Please design the carrier that holds an encoder's circuit board over the end of a motor shaft. Zero is the rear face of the bearing hub, on the axis.

The hub's face has three M2 holes at radius 18, the first straight down. In its middle is a steel ring with a 21 mm bore, 2 mm deep, starting 0.2 mm below the face; the board must be centred on that ring. A magnet holder, 15 mm across its corners, spins inside and ends at height 1.0. The board is 1 mm thick, 43 mm across, with a flat edge 16 mm above the axis. It has 1.5 mm holes 13 mm to each side and 2.3 mm holes over the hub's three, and its lower face belongs at height 3.2. Near the flat edge a plug is pushed into its socket. The hub reaches 115 °C, and the board's parts stand 125 °C. The board itself gives off 0.3 W. 20,000 a year.

The hub's heat alone cannot bring the board past 115 °C; the 10 K in hand are for the board's own 0.3 W. Metal would lead that off better, but a glass-filled PBT moulding keeps its size at 115 °C and gives all the locating features in one shot.

It is a disc 30 mm across and 1.5 mm thick, with three arms to the screws. Only small columns rise to the board at 3.2 mm, so little area carries heat across. The same screws clamp board and carrier. Being steel, they also take the board's heat past the plastic to the hub: 3 × 0.05 W/mm K × 2.07 mm² / 4.2 mm = 0.074 W/K, so 0.3 W makes about 4 K. The board is then at 119 °C by its screws, which leaves 6 K for the rise from there to its hottest part. That rise depends on the board's copper, which must reach out under the screws' heads, as bare FR4 hardly conducts; it is still to be measured with the hub at 115 °C.

A pilot 20.9 mm across and 1.5 mm long centres the piece in the steel ring. Two pegs, 1.44 mm at the root, centre the board on it. The 17.6 mm bore leaves 1.3 mm round the spinning holder. Two more columns stand 12.5 mm above the axis, 4 mm to each side, and support the board near its flat edge while the plug goes in. Bore, pegs and columns are drafted to leave the mould.

The part in CadQuery (millimetres):

```python
"""Encoder seat. A plastic carrier that centres the board on the steel ring in the hub."""

import math
import cadquery as cq

LEAD_IN = 0.3
LIP_D = 21
ENCODER_PCD = 36
ENCODER_BOSS_D = 6
SEAT_D, SEAT_BORE, SEAT_T, SEAT_H, SEAT_PILOT_L, SEAT_PLAY = 30, 17.6, 1.5, 3.2, 1.5, 0.1
SEAT_PEGS, SEAT_PEG_D = [(-13, 0), (13, 0)], 1.5
SEAT_RESTS = [(-4, 12.5), (4, 12.5)]  # under the board, where the plug goes in
ENCODER_T = 1
CLEAR = {2: 2.3, 2.5: 2.9, 3: 3.4}


def turned(point, degrees):
    """A point of the plane, turned about the origin."""
    c, s = math.cos(math.radians(degrees)), math.sin(math.radians(degrees))
    return (point[0] * c - point[1] * s, point[0] * s + point[1] * c)


def around(point, count):
    return [turned(point, 360 * k / count) for k in range(count)]


ENCODER_SCREWS = around((0, -ENCODER_PCD / 2), 3)


def cones(points, z, bottom_r, top_r, height):
    """Upright cones standing on the points at height z."""
    cone = cq.Solid.makeCone(bottom_r, top_r, height)
    return cq.Workplane(origin=(0, 0, z)).pushPoints(points).eachpoint(lambda loc: cone.moved(loc))


pilot = (LIP_D - SEAT_PLAY) / 2
seat = cq.Workplane().circle(SEAT_D / 2).extrude(SEAT_T)
for x, y in ENCODER_SCREWS:
    arm = (
        cq.Workplane(origin=(x / 2, y / 2, 0))
        .slot2D(ENCODER_PCD / 2 + ENCODER_BOSS_D, ENCODER_BOSS_D, math.degrees(math.atan2(y, x)))
        .extrude(SEAT_T)
    )
    seat = seat.union(arm)

top = cq.Workplane(origin=(0, 0, SEAT_T))
bosses = top.pushPoints(ENCODER_SCREWS).circle(ENCODER_BOSS_D / 2 - 0.5).extrude(SEAT_H - SEAT_T, taper=1)
rests = top.pushPoints(SEAT_PEGS + SEAT_RESTS).circle(SEAT_PEG_D).extrude(SEAT_H - SEAT_T, taper=1)
pegs = cones(SEAT_PEGS, SEAT_H, SEAT_PEG_D / 2 - 0.03, SEAT_PEG_D / 2 - 0.15, ENCODER_T)
spigot = (
    cq.Workplane("XZ")
    .polyline([(0, -SEAT_PILOT_L), (pilot - LEAD_IN, -SEAT_PILOT_L), (pilot, LEAD_IN - SEAT_PILOT_L), (pilot, 0), (0, 0)])
    .close()
    .revolve(360, (0, 0, 0), (0, 1, 0))
)

result = (
    seat.union(bosses)
    .union(rests)
    .union(pegs)
    .union(spigot)
    .cut(cones([(0, 0)], -SEAT_PILOT_L, SEAT_BORE / 2 + 0.1, SEAT_BORE / 2, SEAT_PILOT_L + SEAT_T))
    .cut(cones(ENCODER_SCREWS, 0, CLEAR[2] / 2 + 0.05, CLEAR[2] / 2, SEAT_H))
)
```
